- This piece closes the narrow end of a robot cell's welded base and stands on two of its feet.
- Datum: the middle of its length.
- A 15 mm deck plate, 720 mm wide, lies on top. Its underside is 110 mm above the faces on which the feet's plates are welded.
- Two side rails, 70 mm wide and 110 mm high, butt against it at ±325 mm. They end 110 mm short of the deck's edge.
- Foot plates, 50 mm square, are welded under it at ±305 mm. Their M20 stems rise up to 40 mm above its underside.
- Each end is closed by a 3 mm plate, and nothing may stand out past the deck.
- Load: up to 3.1 kN upward from one foot.
- Dry hall; 150 a year.

The deck, the side rails and the feet leave a space of 110 x 110 mm, which a square hollow section fills. Sawn to 714 mm, it comes to the deck's 720 mm with both closing plates on.

Bending along the rail is slight, because each foot stands only 20 mm from the middle of a side rail. The wall above the foot plate works harder. Half of 3.1 kN acts 25 mm from each side wall, so with both edges held the wall bends by about 19 N m. Over 100 mm of length, a 5 mm wall then sees some 50 MPa, which S235 carries easily.

The only machining is two 22 mm holes in the underside at ±305 mm. They let the M20 stems rise inside with 1 mm of play all round. They are drilled in a jig, and the rail is powder coated after welding.

The part in FreeCAD (millimetres):

```python
"""End rail."""

import FreeCAD as App
import Part
from FreeCAD import Vector

DECK_W = 720
TUBE = 110
TUBE_WALL = 5
TUBE_CAP = 3
FOOT_Y = 305


def rounded_bar(length, w, h, r):
    bar = Part.makeBox(length, w, h, Vector(-length / 2, -w / 2, -h / 2))
    return bar.makeFillet(r, [e for e in bar.Edges if e.BoundBox.XLength > length / 2])


def foot_holes(xs):
    return [Part.makeCylinder(11, TUBE_WALL + 2, Vector(x, 0, -TUBE / 2 - 1)) for x in xs]


def end_rail_bores():
    return foot_holes((-FOOT_Y, FOOT_Y))


END_RAIL_L = DECK_W - 2 * TUBE_CAP
length = END_RAIL_L
w = TUBE
h = TUBE
wall = TUBE_WALL
bores = end_rail_bores()

part = rounded_bar(length, w, h, 2 * wall)
part = part.cut(rounded_bar(length + 2, w - 2 * wall, h - 2 * wall, wall))
part = part.cut(bores)

result = part
Part.show(result)
```
